The hand presses this arm down to close a bag sealer's jaw. Datum: hinge axis; x along the arm, z up, mm.

- Hinge: a 6 mm brass tube pressed through both sides; 26.2 between the washers outside.
- Pressing bar: hangs on an M4 × 30 cross screw at x 135.5, z 1.5. Its web is 10 wide, 198 long and reaches 4.8 above the screw. It rises 5, rocks up to 4° and must stay upright.
- Two springs, 4.8 inside, 45 either side of that screw, seat 11 above it; 34 N each.
- Knob: at x 249.5 on top, one 4.2 tapping screw from inside; push 50 N.
- A sprung lever, 19.6 wide, lifts the arm from below: top at z 9, x 2 to 21.5. It stays put when the arm swings back to 109°.
- Mains and a hot strip are near.
- 60,000 a year.

A push of 50 N at the knob, 114 mm beyond the cross screw, bends the arm with 5,700 N·mm. A channel open underneath takes this and hides the pressing bar. It is 26 mm wide and 22.5 mm high at its crown, with a 2.5 mm wall and sides thickened to 3.2 mm. Its section modulus is near 700 mm³, so the stress is 8 MPa, modest for ABS. The V0 grade suits the mains and heat nearby.

The arm is injection moulded, with 1.5° of draft and a slide on each side for the cross holes. The thicker sides run out at 7° toward both ends, without a step. The hinge holes are 0.12 mm under the tube's size, for the press fit.

Five pairs of ribs guide the bar's web with 0.2 to 0.4 mm on each side. Pegs 14 mm long hold the springs. A low rib, 13.6 mm wide with rounded roots, rests on the lever, and the rear end is notched to clear it on the swing back.

The model, in FreeCAD:

```python
"""Arm."""

import math

import FreeCAD as App
import Part
from FreeCAD import Vector

WALL = 2.5
RIB_T = 1.4
LINER_D = 6
LINER_GRIP = 0.12
LEVER_W = 19.6
LEVER_T = 1.5
LEVER_TOP = 9
ARM_REAR, KNOB_X, ARM_W, ARM_BOTTOM, ARM_DRAFT = -9, 249.5, 26, -6, 1.5
CROWN_X, CROWN_Z, CROWN_R = 130, 16.5, 2400
PIVOT_X, PIVOT_Z, PIVOT_HOLE, PIVOT_GRIP = 135.5, 1.5, 4.2, 24
GUIDES, GUIDE_Z, LEVER_RIB, PIVOT_BOSS, ARM_SIDE = (56, 100, 168, 200, 228), -2, 19, 8, 3.2
SIDE_L, SIDE_TAPER, ROOT_R = 266, 7, 1.25  # run-out of the arm's thicker sides, and the root of the lever's rib
PLATEN_TILT = 0.8
PLATEN_FLOOR = -12
WEB_W = 10
SPRING_X = (-45, 45)
SPRING_L = 23
RIB_H = 20
FLARE = 2 * RIB_H * math.tan(math.radians(0.5))  # growth of a rib's width over its height

ORIGIN = Vector(0, 0, 0)
Y_AXIS = Vector(0, 1, 0)


def polygon(points):
    """Closed wire through the points."""
    return Part.makePolygon(points + points[:1])


def slot(x, z, length, width):
    """Level wire with round ends, long in Y."""
    r = width / 2
    s = length / 2 - r
    a, b, c, d = Vector(x + r, -s, z), Vector(x + r, s, z), Vector(x - r, s, z), Vector(x - r, -s, z)
    return Part.Wire(
        [
            Part.LineSegment(a, b).toShape(),
            Part.Arc(b, Vector(x, s + r, z), c).toShape(),
            Part.LineSegment(c, d).toShape(),
            Part.Arc(d, Vector(x, -s - r, z), a).toShape(),
        ]
    )


def pivot_rect(length, width, y, z):
    """Level rectangle centred on the pivot in X and on y."""
    dx, dy = length / 2, width / 2
    return polygon([Vector(PIVOT_X + i * dx, y + j * dy, z) for i, j in ((-1, -1), (1, -1), (1, 1), (-1, 1))])


def arm_outline(inset, z):
    """Level outline of the arm with its round nose, moved in by inset."""
    rear, half, r = ARM_REAR + inset, ARM_W / 2 - inset, 4 - inset
    k = r * (1 - math.sqrt(0.5))
    a, b = Vector(rear + r, -half, z), Vector(KNOB_X, -half, z)
    c, d = Vector(KNOB_X, half, z), Vector(rear + r, half, z)
    e, f = Vector(rear, half - r, z), Vector(rear, r - half, z)
    return Part.Wire(
        [
            Part.LineSegment(a, b).toShape(),
            Part.Arc(b, Vector(KNOB_X + half, 0, z), c).toShape(),
            Part.LineSegment(c, d).toShape(),
            Part.Arc(d, Vector(rear + k, half - k, z), e).toShape(),
            Part.LineSegment(e, f).toShape(),
            Part.Arc(f, Vector(rear + k, k - half, z), a).toShape(),
        ]
    )


def arm_hull(inset):
    """The crowned beam with its round nose: outside, or one wall further in."""
    nose = KNOB_X + ARM_W / 2
    height = 30
    draft = height * math.tan(math.radians(ARM_DRAFT))
    beam = Part.makeLoft(
        [arm_outline(inset, ARM_BOTTOM), arm_outline(inset + draft, ARM_BOTTOM + height)], True, True
    )
    crown = Part.makeCylinder(
        CROWN_R - inset, nose, Vector(CROWN_X, nose / 2, CROWN_Z - CROWN_R), Vector(0, -1, 0)
    )
    hull = beam.common(crown).removeSplitter()
    top = max(hull.Faces, key=lambda f: f.CenterOfMass.z)
    return hull.makeFillet(0.4 if inset else 2.5, top.Edges)


def arm_cross_holes():
    """Hinge and pivot holes of the near wall, with the seat of the screw's head or nut."""
    seat = PIVOT_GRIP / 2
    out = Vector(0, -1, 0)
    hinge = Part.makeCylinder((LINER_D - LINER_GRIP) / 2, 15, Vector(0, WALL - seat, 0), out)
    pivot = Part.makeCylinder(PIVOT_HOLE / 2, seat - WEB_W / 2, Vector(PIVOT_X, -WEB_W / 2, PIVOT_Z), out)
    head = Part.makeCone(4.3, 4.6, 12, Vector(PIVOT_X, -seat, PIVOT_Z), out)
    return hinge.multiFuse([pivot, head])


def arm_notch():
    """The open rear end, which clears the switch lever and its spring when the arm swings back."""
    low, high = LEVER_W / 2 + 0.6, LEVER_W / 2 + 0.25
    x = ARM_REAR - 1
    profile = polygon(
        [Vector(x, low, ARM_BOTTOM), Vector(x, high, 7), Vector(x, -high, 7), Vector(x, -low, ARM_BOTTOM)]
    )
    notch = Part.Face(profile).extrude(Vector(6, 0, 0))
    edges = [e for e in notch.Edges if e.BoundBox.XLength > 1 and e.CenterOfMass.z > 0]
    return notch.makeFillet(1, edges)


def side_outline(grow, z):
    """Corners of a thicker side, grown by an even margin."""
    angle = math.radians(SIDE_TAPER)
    low, high = -grow, ARM_SIDE + grow
    a, b = [SIDE_L / 2 - y / math.tan(angle) + grow / math.sin(angle) for y in (low, high)]
    corners = [(-a, low), (a, low), (b, high), (-b, high)]
    return polygon([Vector(PIVOT_X + x, y - ARM_W / 2, z) for x, y in corners])


# ribs and spring pegs
ribs = []
for x, z, width in ((LEVER_RIB, LEVER_TOP, LEVER_W - 4 * LEVER_T), *[(x, GUIDE_Z, ARM_W) for x in GUIDES]):
    ribs.append(
        Part.makeLoft([slot(x, z, width, RIB_T), slot(x, z + RIB_H, width + FLARE, RIB_T + FLARE)], True)
    )

# thicker sides where the hand bends the arm, tapered into the wall at both ends
side = Part.makeLoft(
    [
        side_outline(0, ARM_BOTTOM),
        side_outline(22 * math.tan(math.radians(ARM_DRAFT)), ARM_BOTTOM + 22),
    ],
    True,
)

# thicker heel, the stop when the arm swings back
heel = Part.makeBox(18, ARM_W, WALL, Vector(ARM_REAR - 9, -ARM_W / 2, LEVER_TOP))

boss_z = ARM_BOTTOM + 2.5
boss = Part.makeLoft(
    [
        pivot_rect(PIVOT_BOSS, ARM_W, 0, boss_z),
        pivot_rect(PIVOT_BOSS + FLARE, ARM_W + FLARE, 0, boss_z + RIB_H),
    ],
    True,
)
core = Part.makeLoft(
    [
        pivot_rect(PIVOT_BOSS - 2 * RIB_T, 2.4, 17 / 2, boss_z),
        pivot_rect(PIVOT_BOSS - 2 * RIB_T - FLARE, 2.4 - FLARE, 17 / 2, boss_z + RIB_H),
    ],
    True,
)
boss = boss.cut(core).cut(core.mirror(ORIGIN, Y_AXIS))  # cored out

inside = side.multiFuse([side.mirror(ORIGIN, Y_AXIS), heel, boss] + ribs).removeSplitter()

web_low, web_high = WEB_W / 2 + 0.4, WEB_W / 2 + 0.2
web_x = GUIDES[0] - 5
web = Part.Face(
    polygon(
        [
            Vector(web_x, web_low, ARM_BOTTOM),
            Vector(web_x, web_high, CROWN_Z),
            Vector(web_x, -web_high, CROWN_Z),
            Vector(web_x, -web_low, ARM_BOTTOM),
        ]
    )
).extrude(Vector(GUIDES[-1] - GUIDES[0] + 10, 0, 0))
inside = inside.cut(web)

peg = Part.makeCone(1.5, 2.1, 14, Vector(0, 0, -14)).fuse(Part.makeCone(3.3, 3.5, 5))
for x in SPRING_X:
    inside = inside.fuse(
        peg.translated(Vector(x, 0, PLATEN_FLOOR + SPRING_L))
        .rotated(ORIGIN, Y_AXIS, PLATEN_TILT)
        .translated(Vector(PIVOT_X, 0, PIVOT_Z))
    )

arm = arm_hull(0).cut(arm_hull(WALL).cut(inside)).removeSplitter()
root = [
    e
    for e in arm.Edges
    if abs(e.CenterOfMass.x - LEVER_RIB) < RIB_T and e.CenterOfMass.z > LEVER_TOP + 2
]
arm = arm.makeFillet(ROOT_R, root)
arm = arm.cut(arm_notch())
holes = arm_cross_holes()
arm = arm.cut(holes).cut(holes.mirror(ORIGIN, Y_AXIS))
arm = arm.cut(Part.makeCylinder(2.3, 20, Vector(KNOB_X, 0, 0)))

result = arm.removeSplitter()
Part.show(result)
```
